This is one half of a small turbine housing that steers a pool cleaner. Datum: rotor axis = z, seam at z = 0, x toward the outlet.

- Two tubes, at y = ±20.5, feed in turn through an oblong nose of 14.3 mm end radius, tip at x = −29.5. Either must turn the rotor the same way.
- Rotor: radius 25, z = 1 to 8; its 11.1 mm neck leaves toward +z. Grit of 3 mm must pass.
- Outlet: a 24.4 mm pipe turns inside from x = 32.5; a gear of 28.7 mm bore runs outside, seated at x = 37.
- Other half: 4.8 × 1.2 mm dowels and pilots for 2.9 mm screws at (10, ±35).
- Gears of 19.7 mm radius run beyond z = 16.7 on the rotor axis and on a 5 mm pin at (0, −23.6), z = 13 to 41; tooth load 44 N.
- Gear bridge: underside z = 39.7, screws at (20.4, −11.8) and (0, 23.6), dowel slot at the latter.
- 30,000 a year, in pool water.

Feeding from both sides of the axis would drive the rotor both ways. A 2 mm wall therefore closes the foot over the upper tube, from y = 9 outward, and turns that water across to the lower side. An opening of about 42 × 26 mm remains between the two halves.

The part is an ABS moulding with 2 mm walls, open at the seam so that the core draws straight out. The inside radius of 30 mm leaves 5 mm round the paddles, and 4 mm at the edge of the wall over the upper tube. The 13 mm inside depth leaves 5 mm beyond them, but the boss for the gears' pin stands 1.3 mm into it and leaves 3.7 mm there. So 3 mm grit passes, with 0.7 mm to spare at the tightest place.

The gears stay outside. A 4.92 mm hole in a boss grips their pin. Two posts rise to z = 39.7 for the bridge, which carries the pin's other end. The post at (0, 23.6) has a dowel that clocks the bridge in its slot. Both posts are cored from inside to avoid thick sections.

The neck's hole is 11.6 mm. At the outlet, a 28.5 mm boss carries the gear.

The model, in build123d:

```python
"""Far case."""

import math
from functools import cache
from build123d import *

DRAFT = 0.75
PLAY = 0.2
SEAT_PLAY = 0.1
PRESS = 0.08
TUBE_V = 20.5
MANIFOLD_TO = 521
MANIFOLD_BORE_R = 12.8
NOSE_R = 14.3
NOSE_L = 2.5
SEAL_FLANGE_R = 16.4
BALL_U = 557
BALL_R = 56.5
SPIGOT_END_D = 24.4
ROTOR_U, CASE_R, CASE_WALL, CASE_V = 553, 32, 2, 36
CASE_ROOT_R = 1  # its inside corners; the outside ones are a wall larger
FAR_W, NEAR_W, FLARE_ANGLE = 15, 21, 35  # the depths of its halves, and the flare of its open foot
OUTLET_TOP = 587.5
OUTLET_V = 15.5
CASE_SCREW = (10, 35)
OUTLET_BOSS_D, OUTLET_BOSS_TOP = 28.5, 590  # the coupling gear runs on it
DEFLECTOR_V = 9  # the deflector's edge; water on the side it shields would turn the outlet's pipe the way that unscrews the collar that holds the pipe
ROTOR_R = 25
MODULE = 0.8
PINION_TEETH = 11
WHEEL_TEETH = 48
SHIFT = 0.35
GEAR_BASE = 16.7
GEAR_HUB_D = 9
BRIDGE_W = 39.7
POST_ANGLES = (-30, 90)
SHAFT_D = 5
PIN_L = 28
PIN_FROM = 13
SMALL_SCREW = (2.9, 5.5, 2.4, 2.3, 3.2)
SCREW_L = 9.5
EAR_D = 6.6
EAR_T = 3
POST_D = 6
DOWEL_D, DOWEL_H = 4.8, 1.2  # the ends of the bosses and posts locate what is screwed to them
LAY = MODULE * (PINION_TEETH + WHEEL_TEETH) / 2
THROAT_U = MANIFOLD_TO + NOSE_L + PLAY
THROAT_X = THROAT_U - ROTOR_U
ON_Z = (Align.CENTER, Align.CENTER, Align.MIN)


def slope(length, angle=DRAFT):
    return length * math.tan(math.radians(angle))


def polar(radius, angle):
    return radius * math.cos(math.radians(angle)), radius * math.sin(math.radians(angle))


def outline(points, plane=Plane.XY):
    face = Face(Wire.make_polygon([Vector(*p) for p in points]))
    return plane * (face if face.normal_at().Z > 0 else -face)


def peg(diameter, z0, z1, at=(0, 0), draft=DRAFT):
    """A round boss or hole of that diameter at z0, which widens by the draft toward z1."""
    return Plane(origin=(*at, z0), z_dir=(0, 0, z1 - z0)) * Solid.make_cone(diameter / 2, diameter / 2 + slope(abs(z1 - z0), draft), abs(z1 - z0))


def along_u(diameter, u0, u1, v):
    return Solid.make_cylinder(diameter / 2, u1 - u0, Plane(origin=(u0, v, 0), z_dir=(1, 0, 0)))


def twin(radius, u):
    """The oblong round both tubes, across the body at u."""
    with BuildSketch(Plane.YZ.offset(u)) as sketch:
        SlotCenterToCenter(2 * TUBE_V, 2 * radius)
    return sketch.sketch


def dowel(at, z, way=1):
    """The end of a boss whose face lies at z."""
    return peg(DOWEL_D, z, z + way * DOWEL_H, at, -3)


def dowel_seat(at):
    """The seat for a dowel in a face at z = 0, and the screw's hole above it."""
    return peg(DOWEL_D + SEAT_PLAY, 0, DOWEL_H + 0.1, at, -1) + Pos(*at) * Solid.make_cylinder(SMALL_SCREW[4] / 2, EAR_T)


def oblong(radius, u0, u1, draft):
    """Half a neck round the oblong nose, from u0 to u1, with x counted from BALL_U and draft on both ends."""
    with BuildPart() as part:
        extrude(twin(radius, u0 - BALL_U - 1), amount=u1 - u0 + 2)
        with BuildSketch(), Locations(((u0 + u1) / 2 - BALL_U, 0)):
            Rectangle(u1 - u0, 4 * BALL_R)
        extrude(amount=radius + 1, taper=draft, mode=Mode.INTERSECT)
    return part.part


def case_side(inset):
    """The plan of the case's foot, on the side of the upper tube."""
    side = [(THROAT_X - 5, CASE_V - inset), (3, CASE_V - inset), polar(CASE_R - 1 - inset, 55)]
    return outline([*side, (side[-1][0], 0), (side[0][0], 0)])


def case_outline(inset):
    with BuildSketch() as sketch:
        add(case_side(inset))
        mirror(about=Plane.XZ)
        Circle(CASE_R - inset - 0.05)
        Rectangle(OUTLET_TOP - ROTOR_U - inset, 2 * (OUTLET_V - inset), align=(Align.MIN, Align.CENTER))
    return sketch.sketch


def case_flare(inset):
    bore = MANIFOLD_BORE_R + (CASE_WALL - inset) / math.cos(math.radians(FLARE_ANGLE))
    return loft([twin(bore + slope(along, FLARE_ANGLE), THROAT_X + along) for along in (-4, 2.5 * CASE_R)], ruled=True, mode=Mode.PRIVATE)


def case_deflector():
    """A wall across the foot over the upper tube. It turns that tube's water across to the lower side, so that both tubes drive the rotor the same way"""
    with BuildPart() as part:
        with BuildSketch() as plan:
            with Locations((THROAT_X + CASE_WALL, DEFLECTOR_V)):
                Rectangle(3 * CASE_WALL, CASE_V, align=(Align.MAX, Align.MIN))
            fillet(plan.vertices().sort_by_distance((0, 0, 0))[0], CASE_ROOT_R)
        extrude(amount=NEAR_W, taper=-DRAFT)
    return part.part


@cache
def case_body(depth, inset):
    """Half the turbine case less inset all round, flared from the manifold's bore, with its corners rounded. The deflector stands in its room."""
    top = depth - inset
    with BuildPart() as part:
        extrude(case_outline(inset), amount=top, dir=(0, 0, 1))
        draft(part.faces().sort_by(Axis.Z)[1:-1], Plane.XY, DRAFT)
        add(case_flare(inset), mode=Mode.INTERSECT)
        upright = lambda: part.edges().filter_by_position(Axis.Z, 1, top - 1).sort_by(Axis.X)
        fillet(upright()[-4:-2], CASE_ROOT_R + inset)
        flared = upright().filter_by(GeomType.HYPERBOLA).filter_by_position(Axis.X, THROAT_X, 0)
        fillet([*part.faces().sort_by(Axis.Z)[-1].edges(), *upright()[-2:], *flared], CASE_ROOT_R + CASE_WALL - inset)
        if inset:
            add(case_deflector(), mode=Mode.SUBTRACT)
            fillet(part.edges(Select.NEW).filter_by_position(Axis.Z, 1, depth).filter_by_position(Axis.X, THROAT_X - 2, 0), CASE_ROOT_R)
        split(bisect_by=Plane.YZ.offset(THROAT_X - 0.5))
    return part.part


def case_ports():
    """The rebate for the manifold's nose, and the outlet round the spigot"""
    return [Pos(BALL_U - ROTOR_U, 0, 0) * oblong(NOSE_R + SEAT_PLAY, MANIFOLD_TO - 2, THROAT_U + 0.1, 0.55),
            along_u(SPIGOT_END_D + 2 * PLAY + SEAT_PLAY, ROTOR_R, OUTLET_BOSS_TOP + 2 - ROTOR_U, 0)]


def case_half(depth):
    """What both halves of the turbine case share. The foot is open beside the deflector, and the rotor is cleared through it."""
    with BuildPart() as boss:
        add(along_u(OUTLET_BOSS_D, OUTLET_TOP - CASE_WALL - 1 - ROTOR_U, OUTLET_BOSS_TOP + 1 - ROTOR_U, 0))
        split(bisect_by=Plane.XY)
        split(bisect_by=Plane(origin=(OUTLET_BOSS_TOP - ROTOR_U, 0, 0), z_dir=(-1, 0, -slope(1, 0.55))))
    with BuildPart() as part:
        add(case_body(depth, 0))
        add([boss.part, Pos(BALL_U - ROTOR_U, 0, 0) * oblong(SEAL_FLANGE_R, MANIFOLD_TO, THROAT_U + 1.6, 0.55)])
        add([case_body(depth, CASE_WALL), *case_ports()], mode=Mode.SUBTRACT)
    return part.part


def case_ears(height):
    x, y = CASE_SCREW
    with BuildPart() as part:
        with BuildSketch():
            for side in (1, -1):
                SlotCenterPoint((0.95 * x, 0.95 * side * y), (x, side * y), EAR_D)
        extrude(amount=height, taper=DRAFT)
        extrude(case_outline(1), amount=height, mode=Mode.SUBTRACT)
    return part.part


def bridge_posts():
    return [polar(LAY, angle) for angle in POST_ANGLES]


def post_core(at):
    """Hollows a post from below, up to a web under its screw."""
    return peg(POST_D - 2.6, FAR_W - CASE_WALL, BRIDGE_W - SCREW_L - 0.5, at, -1)


@cache
def make_far_case():
    x, y = CASE_SCREW
    with BuildPart() as part:
        add(case_half(FAR_W))
        add(case_ears(EAR_T))
        add([peg(POST_D, BRIDGE_W, FAR_W - 1, at) for at in bridge_posts()])
        fillet(part.edges(Select.NEW), CASE_ROOT_R)
        add(dowel(bridge_posts()[-1], BRIDGE_W))
        for at in bridge_posts():
            add([peg(SMALL_SCREW[3], BRIDGE_W + DOWEL_H, BRIDGE_W - SCREW_L + 1, at, -0.5), post_core(at)], mode=Mode.SUBTRACT)
        with Locations((0, -LAY, PIN_FROM - 1.3)):
            Cylinder(GEAR_HUB_D / 2, GEAR_BASE - PLAY - PIN_FROM + 1.3, align=ON_Z)
        with Locations((0, -LAY, PIN_FROM)):
            Cylinder((SHAFT_D - PRESS) / 2, PIN_L, align=ON_Z, mode=Mode.SUBTRACT)
        Cylinder(MODULE * (PINION_TEETH / 2 + 1 + SHIFT) + 0.3, FAR_W, align=ON_Z, mode=Mode.SUBTRACT)
        add([dowel_seat((x, side * y)) for side in (1, -1)], mode=Mode.SUBTRACT)
    return part.part


result = make_far_case()
```
